- Holds a 220 g solenoid valve in a refrigeration line, so that its brazed tubes don't carry it, and props the deck above.
- Datum: the M4 foot screw, on top of the cabinet's base; x right, y back, z up. The base is tapped there, and the screw goes in from above.
- Deck: underside at z 264, with an M4 screw coming down through it at x 0, y 0.
- Valve: flat rear face at y −12, with two M4 tapped holes at x −6, z 161 and 177. It is screwed on from behind. Its coil, 32 across, lies to the right from x 15 to 55 at z 169, and reaches back to y −5.
- Load: up to 70 N down from the deck, plus vibration through the tubes.
- Room: a lagged vessel at x −20, a pipe at x 60, the rear panel at y 16.
- Warm, sometimes damp air.
- 400 a year.

The valve's face and the two screws fix a tall, narrow bracket, 264 high. I punch and fold it from 1.2 mm galvanised sheet.

The web lies in the plane of the valve's rear face. Flanges 20 mm long turn backward at top and bottom and reach the screws 12 mm behind it. The foot has a 5 mm clearance hole, and the top has a tapped collar, because its screw comes down through the deck.

A flat strip this long would shake with the tubes, so the left edge is folded back 15 mm into an angle. It sits at x −18, just clear of the lagged vessel, and leaves room for a driver at the valve's screws.

The deck bears beside the top bend, 1.8 mm off the web's middle. On the 27 mm width there, 70 N makes 70 × 1.8 / (27 × 1.2² / 6) = 19 MPa, so stiffness settles the shape.

The model, in CadQuery:

```python
"""Valve post. Stands between base and deck, and carries the hot-gas valve.

The origin is the cabinet's front left corner on the floor; the foot screw, the brief's datum, is at (240, 531, 72).
"""

import cadquery as cq

T = 1.2  # sheet, bent at an inside radius of one thickness
RELIEF = 2.5 * T
FLANGE = 20
TOE = 15
INSET = 12
FLOOR = 72
DECK = 336
M4_CLEAR = 5
COLLAR_H = {3: 1.1, 4: 1.3}
SOCKET = 7
BAY_Y = 510
HOT_TEE = (240, BAY_Y, 180)
TEE_ARM = 13
SOLENOID_L = 110
SOLENOID_Z = HOT_TEE[2] + TEE_ARM - SOCKET
POST_X, POST_Y, SOLENOID_HOLES = (222, 252), BAY_Y + 9, [(-6, SOLENOID_L / 2 + z) for z in (-8, 8)]


def block(x, y, z, bend, radius):
    """A box between these limits, with its bend edges rounded."""
    return (
        cq.Workplane("XY", origin=(x[0], y[0], z[0]))
        .box(x[1] - x[0], y[1] - y[0], z[1] - z[0], centered=False)
        .edges(bend)
        .fillet(radius)
    )


left, right = POST_X

# web with a flange at the deck and one at the floor
width, depth = (left + RELIEF, right), POST_Y + FLANGE
flanges = block(width, (POST_Y, depth), (FLOOR, DECK), "|X and <Y", 2 * T).cut(
    block(width, (POST_Y + T, depth), (FLOOR + T, DECK - T), "|X and <Y", T)
)

# web with a stiffening toe down its left side
height, depth = (FLOOR + RELIEF, DECK - RELIEF), POST_Y + TOE
toe = block((left, right), (POST_Y, depth), height, "|Z and <X and <Y", 2 * T).cut(
    block((left + T, right), (POST_Y + T, depth), height, "|Z and <X and <Y", T)
)

post = flanges.union(toe)

# clearance holes for the foot screw and the solenoid
foot = cq.Workplane("XY", origin=(HOT_TEE[0], POST_Y + INSET, FLOOR)).circle(M4_CLEAR / 2).extrude(T)
solenoid = (
    cq.Workplane("XZ", origin=(HOT_TEE[0], POST_Y, SOLENOID_Z))
    .pushPoints(SOLENOID_HOLES)
    .circle(M4_CLEAR / 2)
    .extrude(-T)
)
post = post.cut(foot).cut(solenoid)

# tapped collar under the deck
d = 4
length = T + COLLAR_H[d]
top = cq.Workplane("XY", origin=(HOT_TEE[0], POST_Y + INSET, DECK))
post = post.union(top.circle((d + T) / 2).extrude(-length)).cut(top.circle(d / 2).extrude(-length))

result = post
```
